So that a pilot can tell a drone's nose at dusk, each front arm shows a white line of light through its outer wall. This lens spreads the light of a small board inside the hollow arm and fills the opening.

Take heights from the arm's underside and depths from its centreline. The opening is 26.1 mm long and runs from the underside up to 3.6. The wall lies between depths 4.1 and 5.5 at the bottom, 5.8 at the opening's top. Inside, a cover closes the arm with its upper face at height 1.1 and its edge at depth 4.0; two ribs, 28 mm apart, end at height 4.8. The light board stands upright with its face at depth 0.4. A folded leg passes 1.4 mm under the arm. No load but handling; sun and dust outdoors; 40,000 a year.

Milky polycarbonate scatters the light and stands knocks, and moulding gives the frosted face directly. It must be a UV-stabilised grade, as plain polycarbonate yellows in the sun.

The visible bar is 26 mm long and fills the opening up to 3.5 mm. Its face stands 6.1 mm from the centreline, a little proud of the sloping wall. It reaches 0.3 mm below the arm, well clear of the leg.

Behind the wall a 1 mm flange, 28.4 mm long, overlaps the opening at both ends and above, so the lens cannot fall out. The flange stands on the arm's cover and ends 0.1 mm under the two ribs, which fixes its height without screw or glue. Its back is 2.6 mm from the board, which gives the separate lights room to blend into a line. The bar narrows outward by 0.7 degrees of draft, and the lens slides in from below before the cover goes on.

CAD program (CadQuery, mm):

```python
"""Strip lens."""

import cadquery as cq

DRAFT = 0.7
ARM_BOTTOM = 0.2
ARM_HALVES = (5.5, 6, 4.2)
CHANNEL_HALF = 4.1
COVER_T = 1.1
LENS_L = 26
LENS_TOP = 3.7
LENS_BACK = CHANNEL_HALF - 0.07


def make_strip_lens():
    """Lies in the front arm's outer wall, which is toward -y here; its flange stands on the arm's cover. z = 0 is 0.2 below the arm's underside."""
    half, bottom, radius = LENS_L / 2, ARM_BOTTOM - 0.3, 1
    lens = (
        cq.Workplane("XZ", origin=(0, -LENS_BACK, 0))
        .moveTo(-half, bottom)
        .lineTo(half, bottom)
        .lineTo(half, LENS_TOP - radius)
        .tangentArcPoint((half - radius, LENS_TOP), relative=False)
        .lineTo(-half + radius, LENS_TOP)
        .tangentArcPoint((-half, LENS_TOP - radius), relative=False)
        .close()
        .extrude(ARM_HALVES[1] + 0.1 - LENS_BACK, taper=DRAFT)
    )
    flange_bottom, flange_top = ARM_BOTTOM + COVER_T, LENS_TOP + 1.2
    flange = (
        cq.Workplane("ZX", origin=(0, -LENS_BACK, (flange_bottom + flange_top) / 2))
        .rect(flange_top - flange_bottom, LENS_L + 2 * 1.2)
        .extrude(1, taper=DRAFT)
    )
    return lens.union(flange)


result = make_strip_lens()
```
